The drive wheel of an indoor warehouse carrier has an open recess in its outer face, where dust would settle on the hub's screws. We need a cover for it. The recess is 104 mm in diameter and 5 mm deep from the rim's face; its floor is a flat ring from 80 to 104 mm diameter, with three M4 threads equally spaced on a 92 mm circle, and the screw heads inside end 10 mm below that floor. Nothing may stand more than 1 mm beyond the rim. The wheel turns at up to 120 rpm and the cover carries no load. 600 are needed a year.

This is a flat lid with no load, so a disc laser cut from 3 mm black ABS sheet is enough, and it needs no mould.

The disc is 103 mm in diameter, which leaves 0.5 mm all round in the 104 mm recess. It rests on 11.5 mm of the flat ring, outside the 80 mm opening.

Three 4.5 mm holes on the 92 mm circle match the threads and leave 3.2 mm of plastic to the edge. An M4 button head is 2.2 mm high, so with the 3 mm sheet it ends 5.2 mm above the recess floor: 0.2 mm beyond the rim, within the 1 mm allowed.

CAD program (build123d, mm):

```python
"""Hub cap."""

import math
from build123d import *

CAP_D = 104
CAP_PCD = 92
CLEAR = {3: 3.4, 4: 4.5, 5: 5.5, 6: 6.6, 8: 9}


def polar(r, angle):
    return r * math.cos(math.radians(angle)), r * math.sin(math.radians(angle))


def circle(pcd, count, start=0.0):
    return [polar(pcd / 2, start + 360 * k / count) for k in range(count)]


LOW = (Align.CENTER, Align.CENTER, Align.MIN)


def rod(d, z0, z1, points=((0, 0),), mode=Mode.ADD):
    with Locations(*[(x, y, min(z0, z1)) for x, y in points]):
        Cylinder(d / 2, abs(z1 - z0), align=LOW, mode=mode)


def bore(d, z0, z1, points=((0, 0),)):
    rod(d, z0, z1, points, Mode.SUBTRACT)


CAP_BOLTS = circle(CAP_PCD, 3, 90)

with BuildPart() as p:
    rod(CAP_D - 1, 0, 3)
    bore(CLEAR[4], 0, 3, CAP_BOLTS)

result = p.part
```
